- Closes the outer end of a starboard wing panel and holds its two position lamps.
- Datum: leading edge at the panel's end, 1,624 mm from the aircraft's centreline.
- The panel's end is open: NACA 3415 thickened evenly towards a trailing edge of 2.2 mm, chord 212.5 mm, tapering 0.1 mm per mm outboard, with 1 mm skins. A strip inside the leading edge stops 12.15 mm short of the end.
- Half-span with the tip: 1,650 mm at most.
- Lamps: 8 mm bodies, 12 mm deep, with 10 mm lenses that face outboard. One goes near the leading edge, one near mid-chord. Their 2 mm leads come from inside the wing.
- Exposed to sun, rain and knocks on the ground.
- Never has to come off; 20 a year.

The tip adds 26 mm to the panel and ends at 1,650 mm. It keeps the wing's section for 6 mm, then thins to 7 % of its chord, so the end is rounded off without a sharp rim to chip.

A spigot 12 mm long slides between the skins, 1.15 mm inside their outer surface to leave room for glue. It just clears the nose strip and stops at 178 mm of the chord, before the skins close on each other.

The lamps set how thin the end may be. At 22 mm from the leading edge it is 10.9 mm thick, so the 8.3 mm hole leaves 1.3 mm on each side and the 10 mm lens just fits. The second hole is at 102 mm.

Sintered PA12 suits a hollow, curved piece at 20 a year. The inside is open towards the wing, which lets out loose powder and lets in the leads.

CAD program (build123d, mm):

```python
"""Starboard tip, built as the port one and mirrored.

x to port from the aircraft's centreline, y aft from the leading edge, z up: the brief's datum lies at x = -1624.
"""

import functools
import math
from build123d import *

GLUE = 0.15  # bond line
HALF_SPAN, ROOT_CHORD, TIP_CHORD = 1650, 330, 210
WING_FOIL = (0.15, 0.03)  # thickness and camber, NACA 3415
SKIN = 1
TRAILING_EDGE = 1.1  # half its thickness
BOOM_X, BOOM_HALF = 388, 16
PANEL_ROOT = BOOM_X + BOOM_HALF
PANEL_END = 1624
SWEEP = math.degrees(math.atan((ROOT_CHORD - TIP_CHORD) / (HALF_SPAN - PANEL_ROOT)))  # of the trailing edge
STRINGER = 6
TIP_SPIGOT = 12
LAMPS_Y = (22, 102)
LAMP_D = 8
UP, DOWN, AFT, AHEAD, LEFT, RIGHT = (Vector(v) for v in ((0, 0, 1), (0, 0, -1), (0, 1, 0), (0, -1, 0), (1, 0, 0), (-1, 0, 0)))
BASED = (Align.CENTER, Align.CENTER, Align.MIN)


def cos(degrees):
    return math.cos(math.radians(degrees))


def tan(degrees):
    return math.tan(math.radians(degrees))


def spot(at, way, across=None):
    """A place whose z points along way."""
    return Location(Plane(origin=Vector(at), z_dir=Vector(way), x_dir=None if across is None else Vector(across)))


def boss(at, way, d, length, mode=Mode.ADD):
    with Locations(spot(at, way)):
        Cylinder(d / 2, length, align=BASED, mode=mode)


def bore(at, way, d, depth):
    boss(at, way, d, depth, Mode.SUBTRACT)


def outline(corners, inset=0):
    """A face through corners (x, y, radius), counter-clockwise, drawn in by inset."""
    points, ends, edges = [Vector(c[0], c[1]) for c in corners], [], []
    for k, corner in enumerate(corners):
        u, v = (points[k] - points[k - 1]).normalized(), (points[(k + 1) % len(points)] - points[k]).normalized()
        turn = math.atan2(u.cross(v).Z, u.dot(v))
        tip = points[k] + UP.cross(u + v) * (inset / (1 + u.dot(v)))
        radius = corner[2] - math.copysign(1, turn) * inset if len(corner) > 2 and corner[2] else 0
        back = radius * math.tan(abs(turn) / 2)
        ends.append((tip - u * back, tip + (v - u).normalized() * radius * (1 / math.cos(turn / 2) - 1), tip + v * back, radius))
    for (start, middle, end, radius), following in zip(ends, ends[1:] + ends[:1]):
        edges += [Edge.make_three_point_arc(start, middle, end)] if radius else []
        edges.append(Edge.make_line(end, following[0]))
    return Face(Wire(edges))


TOP, BOTTOM = FACES = (1, -1)


def chord_at(x):
    return ROOT_CHORD - max(abs(x) - PANEL_ROOT, 0) * tan(SWEEP)


def foil_height(chord, y, face, foil=WING_FOIL):
    """Height of the upper or lower surface of a four-digit NACA section with a blunt trailing edge."""
    f = y / chord
    half = 5 * foil[0] * chord * (0.2969 * f**0.5 - 0.126 * f - 0.3516 * f**2 + 0.2843 * f**3 - 0.1036 * f**4) + TRAILING_EDGE * f
    camber = foil[1] * chord * ((0.8 * f - f * f) / 0.16 if f < 0.4 else (0.2 + 0.8 * f - f * f) / 0.36)
    return camber + face * half


def foil_curve(chord, face, inset=0, foil=WING_FOIL):
    """One surface from nose to trailing edge in the XY plane, drawn in by inset."""
    points, count = [Vector(inset, 0)], 18
    for k in range(1, count + 1):
        y = chord * (1 - cos(90 * k / count))
        along = Vector(0.02, foil_height(chord, y + 0.01, face, foil) - foil_height(chord, y - 0.01, face, foil)).normalized()
        shift = along.cross(UP) * face * inset if k < count else Vector(0, -face * inset / along.X)
        points.append(Vector(y, foil_height(chord, y, face, foil)) + shift)
    return Edge.make_spline(points, parameters=list(range(count + 1)))


def closed(*runs):
    """A face from curves and points in a row, joined by straight lines."""
    edges = [r for r in runs if isinstance(r, Edge)]
    ends = [(r @ 0, r @ 1) if isinstance(r, Edge) else (Vector(r), Vector(r)) for r in runs]
    edges += [Edge.make_line(a[1], b[0]) for a, b in zip(ends, ends[1:] + ends[:1]) if (a[1] - b[0]).length > 1e-5]
    return Face(Wire(edges))


def foil_face(chord, inset=0, foil=WING_FOIL):
    lower, upper = (foil_curve(chord, face, inset, foil) for face in (BOTTOM, TOP))
    if inset > SKIN:  # the skins meet ahead of the trailing edge
        lower, upper = lower.trim(0, 0.96), upper.trim(0, 0.96)
    return closed(lower, upper.reversed(reconstruct=True))


def lightening(chord, front, rear, web=5.5, foil=WING_FOIL, notched=()):
    """A four-cornered recess for the lamps and their leads; its corners lie SKIN + web inside the surface, or deeper on notched faces, of which this part has none."""
    depth = {face: SKIN + (STRINGER + 3.5 if face in notched else web) for face in FACES}
    return outline([(y, foil_height(chord, y, face, foil) - face * depth[face], 3) for y, face in ((front, BOTTOM), (rear, BOTTOM), (rear, TOP), (front, TOP))])


LAMPS = [(y, round(foil_height(TIP_CHORD, y - 4, 0), 1)) for y in LAMPS_Y]  # on the camber line of the tip's end


@functools.cache
def make_port_tip():
    spigot, edge = PANEL_END - TIP_SPIGOT, PANEL_END + 6
    rows = [(HALF_SPAN - 8, 1, 0.125), (HALF_SPAN, 4, 0.07)]  # x, set-back of the nose, thickness
    with BuildPart() as part:
        loft([Plane.YZ.offset(x) * foil_face(chord_at(x)) for x in (PANEL_END, edge)] + [Plane.YZ.offset(x) * Pos(back, 0) * foil_face(chord_at(x) - back, 0, (thick, WING_FOIL[1])) for x, back, thick in rows], ruled=True)
        with BuildSketch(Plane.YZ.offset(spigot)):
            add(foil_face(chord_at(PANEL_END), SKIN + GLUE))
            Rectangle(1.7 * TIP_CHORD, 100, mode=Mode.INTERSECT)
        extrude(amount=PANEL_END - spigot + 1)
        with BuildSketch(Plane.YZ.offset(spigot)):
            add(foil_face(TIP_CHORD, 3.2))
            Rectangle(1.6 * TIP_CHORD, 100, mode=Mode.INTERSECT)
        extrude(amount=edge - spigot, mode=Mode.SUBTRACT)
        with BuildSketch(Plane.YZ.offset(edge)):
            add(lightening(TIP_CHORD, 16, 140, 2, (rows[0][2], WING_FOIL[1])))
        extrude(amount=rows[0][0] - edge, mode=Mode.SUBTRACT)
        for at in LAMPS:
            bore((HALF_SPAN, *at), RIGHT, LAMP_D + 0.3, HALF_SPAN - edge)
    return part.part


shape = make_port_tip()

with BuildPart() as part:
    add(shape)
    mirror(about=Plane.YZ, mode=Mode.REPLACE)

result = part.part
```
